Under the drone's nose a camera hangs on four soft rubber balls. This plate is the moving half: the balls hold it from above, and the camera's cradle is screwed beneath it. Datum: the centre of the four balls, y toward the tail.

- Balls at (±45, ±32). Each has an 8 mm neck, 2 mm long, that snaps into the plate. Stiffness is 1 N/mm each.
- The cradle, a printed part, is 84 x 62 mm in plan and has M3 threads at (±37.7, ±16).
- Two safety posts, 5.5 mm in diameter, hang through the plate at (0, -43) and (0, 38). Each ends in an 11 mm washer, which must catch the plate if the balls tear.
- The camera's cable comes down to a socket at (0, -10) and needs room to flex.

The load is 600 g. The battery's holder starts at y = 53.7. We build 100 a year.

The balls' necks settle the thickness at 2 mm. A flat plate with holes is routed work, and phenolic laminate is light and cannot short the camera's plug. The 6 N load shares out at 1.5 N a ball, a sag of 1.5 mm.

The outline follows the holes. An ear surrounds each ball, and a tab at each end carries a post's eye. The eyes are 8 mm, so the plate can move 1.25 mm sideways before it touches a post, while the 11 mm washer still cannot pass. The tabs reach 5.8 mm from the eye's centre, just beyond the washer's edge. The rear one ends at y = 44, well short of the battery.

A window of 54 x 44 mm in the middle lets the cable through and takes out mass. The cradle's holes are 3.6 mm, which lets M3 screws find threads in a printed part that is never quite to size.

CAD program (FreeCAD, mm):

```python
"""Floating plate."""

import math
import FreeCAD as App
import Part
from FreeCAD import Vector

PLATE = 2
M3_LOOSE = 3.6
DAMPER_X = 45
DAMPER_Y = 32
DAMPER_HOLE = 8
DAMPER_EAR = 9
DAMPERS = [(i * DAMPER_X, j * DAMPER_Y) for j in (-1, 1) for i in (1, -1)]
FRONT_POST_Y = -43
POST_EYE = 8
REAR_POST_Y = 38
CRADLE = (84, 62, 22.5)
CRADLE_SCREWS = [(i * 37.7, j * 16) for j in (-1, 1) for i in (1, -1)]


def both_sides(half):
    return [*half, *((-x, y, r) for x, y, r in reversed(half))]


def rounded(corners):
    """An anticlockwise polygon with a radius at each corner."""
    spots, marks, edges = [Vector(x, y, 0) for x, y, _ in corners], [], []
    for k, (_, _, r) in enumerate(corners):
        spot = spots[k]
        a = (spot - spots[k - 1]).normalize()
        b = (spots[(k + 1) % len(spots)] - spot).normalize()
        turn = math.atan2(a.cross(b).z, a.dot(b))
        inward = Vector(-a.y - b.y, a.x + b.x, 0).normalize()
        run, rise = r * abs(math.tan(turn / 2)), math.copysign(r / math.cos(turn / 2) - r, turn)
        marks.append((spot - a * run, spot + inward * rise, spot + b * run))
    for k, (start, middle, end) in enumerate(marks):
        edges.append(Part.LineSegment(marks[k - 1][2], start).toShape())
        edges.append(Part.Arc(start, middle, end).toShape())
    return Part.Face(Part.Wire(edges))


screws = CRADLE_SCREWS
screw_hole = M3_LOOSE
post_hole = POST_EYE

x, y = DAMPER_X + DAMPER_EAR, DAMPER_Y + DAMPER_EAR
tab = 5.8
ear = [(DAMPER_X - 3, y, 10), (x, y, 8.5), (x, DAMPER_Y - 6, 7), (CRADLE[0] / 2 + 2, DAMPER_Y - 14, 8)]
front = [(tab, FRONT_POST_Y - tab, 5.5), (tab, -DAMPER_Y + 1, 6), (24, -DAMPER_Y - 1, 30), *((u, -v, r) for u, v, r in ear)]
rear = [*reversed(ear), (24, DAMPER_Y + 1, 20), (tab, REAR_POST_Y + tab, 8)]
plate = rounded(both_sides(front + rear)).extrude(Vector(0, 0, PLATE))

cuts = [Part.makeCylinder(DAMPER_HOLE / 2, PLATE, Vector(u, v, 0)) for u, v in DAMPERS]
cuts += [Part.makeCylinder(screw_hole / 2, PLATE, Vector(u, v, 0)) for u, v in screws]
cuts += [Part.makeCylinder(post_hole / 2, PLATE, Vector(0, v, 0)) for v in (FRONT_POST_Y, REAR_POST_Y)]
window = both_sides([(27, 6 - 22, 8), (27, 6 + 22, 8)])
cuts.append(rounded(window).extrude(Vector(0, 0, PLATE)))

result = plate.cut(cuts)
Part.show(result)
```
